Four nylon planets turn on hardened pins that stand out of a steel carrier. We need the part that keeps the planets on the pins and ties the free pin ends together.

Zero is the carrier's face, 30 mm across; distances run away from it. The pins are 3 mm, on an 11.2 mm orbit radius, 90° apart, and end at 10 mm. The planets are 7.5 mm wide and 11.2 mm over the teeth, and want 0.2 mm of play at each end. Each has a moulding gate on its face toward the free pin ends, sunk in a 1.6 mm pocket 3 mm from the pin's axis. A sun gear 14 mm across comes in through the middle from the free end.

Everything turns together inside a ring gear, 31.3 mm across its tooth tips, at 1,400 rpm. A flat thrust washer, 15 x 21 mm, lies at 11 mm. Each pin is pushed sideways with 18 N, which the carrier can bear alone. There is grease, and the temperature can touch 105 °C. Fitting must take one push, 50,000 times a year.

One moulding in PA6-GF30 does both jobs and needs no screws. It runs well on the steel washer and bears the heat.

A 2.2 mm plate, 30 mm across, lies beyond the planets, with a 16 mm eye for the sun. Four pillars reach back between the planets and stand on the carrier. They stop the push at the right depth and so set the planets' play. Each is cut back to a 6.1 mm radius round the planets, which clears the teeth by 0.5 mm. A short slit splits each foot.

The planets run against round pads, 4.8 mm across and 0.4 mm high, so only a small face rubs near the pin.

The pin holes are hexagons, 2.94 mm across flats. The 3 mm pin crushes the six flats a little and the corners stay free, so the grip varies less with size than in a round hole. Plate and pad grip the last 2.1 mm of each pin.

CAD program (FreeCAD, mm):

```python
"""First cage.

z = 0 is the carrier's face and the cage lies below it, so the brief's distances are -z here.
"""

import math
import FreeCAD as App
import Part
from FreeCAD import Vector

MODULE = 0.7
SUN = 18
PLANET = 14
PLANETS = 4
ORBIT = MODULE * (SUN + PLANET) / 2
PLANET1_L = 7.5
PLANET_PLAY = 0.2
CARRIER_D = 30
CAGE_PLATE, CAGE_WALL, CAGE_CLEAR, CAGE_EYE, CAGE_SLIT = 2.2, 1.8, 12.2, 16, (1.2, 4)
CAGE_HOLE = 2.94, 3.2  # flats and corners: the pin crushes the flats
CAGE_PAD_D, CAGE_PAD = 4.8, 0.4  # the planets run on these pads, inside their moulding gates
DRAFT = math.tan(math.radians(1))


def hexagon(flats, corners, start, end):
    """A hexagonal prism with rounded corners, one of them on +x."""
    def point(angle):
        a = math.radians(angle)
        return Vector(corners / 2 * math.cos(a), corners / 2 * math.sin(a), start)

    half = 30 - math.degrees(math.acos(flats / corners))  # half the angle of a corner's arc
    edges = []
    for angle in range(0, 360, 60):
        edges.append(Part.Arc(point(angle - half), point(angle), point(angle + half)).toShape())
        edges.append(Part.makeLine(point(angle + half), point(angle + 60 - half)))
    return Part.Face(Part.Wire(edges)).extrude(Vector(0, 0, end - start))


def polar(shape, radius, start=0):
    """Copies of the shape, one for each planet, on a circle about the z axis."""
    moved = shape.translated(Vector(radius, 0, 0))
    return [moved.rotated(Vector(0, 0, 0), Vector(0, 0, 1), start + i * 360 / PLANETS)
            for i in range(PLANETS)]


def rectangle(length, width, z):
    x, y = length / 2, width / 2
    return Part.makePolygon([Vector(-x, -y, z), Vector(x, -y, z), Vector(x, y, z),
                             Vector(-x, y, z), Vector(-x, -y, z)])


planet_l = PLANET1_L

room = planet_l + 2 * PLANET_PLAY + CAGE_PAD
floor = Vector(0, 0, -room)
bottom = Vector(0, 0, -room - CAGE_PLATE)

# Plate with its eye, pads and pin holes
body = Part.makeCylinder(CARRIER_D / 2, CAGE_PLATE, bottom)
body = body.cut(Part.makeCylinder(CAGE_EYE / 2, CAGE_PLATE, bottom))
body = body.fuse(polar(Part.makeCylinder(CAGE_PAD_D / 2, CAGE_PAD, floor), ORBIT))
hole = hexagon(*CAGE_HOLE, -room - CAGE_PLATE, 0)
body = body.cut(polar(hole, ORBIT))

# Wall between the planets, drafted on all sides
slope = room * DRAFT
outer_r = CARRIER_D / 2
inner_r = outer_r - CAGE_WALL
gate_r = CAGE_CLEAR / 2
wall = Part.makeCone(outer_r, outer_r - slope, room, floor)
wall = wall.cut(Part.makeCone(inner_r, inner_r + slope, room, floor))
wall = wall.cut(polar(Part.makeCone(gate_r, gate_r + slope, room, floor), ORBIT))
body = body.fuse(wall).removeSplitter()

# Slits, narrowing downwards
slit_w, slit_h = CAGE_SLIT
narrowing = 2 * slit_h * DRAFT
slit = Part.makeLoft([rectangle(3 * CAGE_WALL, slit_w, 0),
                      rectangle(3 * CAGE_WALL - narrowing, slit_w - narrowing, -slit_h)],
                     True, True)
body = body.cut(polar(slit, CARRIER_D / 2, 180 / PLANETS))

result = body
Part.show(result)
```
